Four levers in a circuit breaker's mechanism are each built from two parallel 5 mm steel plates. At the pivot, a piece between the plates must hold them apart and make them act as one lever.

- Distance between the plates: 24 mm.
- A 12 mm pivot pin passes through plates and piece. The lever must bear on the pin in the plates' own holes, which are reamed in line to 12 mm after the lever has been joined.
- Round the pivot, the plates have an outside radius of 18 mm on three levers and 15 mm on the fourth. One piece should suit all.
- Load: up to 2,440 N acts 80 mm from the pivot. It may bear on one plate only, and half its moment, 98 N m, then twists the piece.
- 10,000 operations indoors.
- 8,000 pieces a year.

A plain tube section is enough: 24 mm long, 20 mm outside, 12.5 mm bore. Its length sets the distance between the plates, and it is welded to both.

The bore is 0.5 mm larger than the pin's holes. The reamer that finishes both plates therefore passes through without cutting the hub, and the pin bears only in the plates.

The outside is a compromise between twisting strength and room for the weld. If one plate takes all the load, the shear stress is 98,000 N mm / 1,330 mm³ = 74 MPa, which S235 can carry. On the smallest plate end, 15 mm in radius, 5 mm remain round the hub for the weld; on the others 8 mm.

S235 welds readily to the plates. The piece is drilled, turned and parted from bar in one pass, and is zinc plated together with the finished lever.

CAD program (OpenSCAD, mm):

```openscad
// Lever hub.

$fn = 96;

PIN_D = 12;
OUTER_PAIR = 12;
LEVER_HUB_D = 20;

eps = 0.01;

// A plain tube that stands on z = 0.
module ring(bore, outside, length) {
    difference() {
        cylinder(d = outside, h = length);
        translate([0, 0, -eps])
            cylinder(d = bore, h = length + 2 * eps);
    }
}

// Welded between the two plates of a rocker or of the cam lever.
module lever_hub() {
    ring(PIN_D + 0.5, LEVER_HUB_D, 2 * OUTER_PAIR);
}

lever_hub();
```
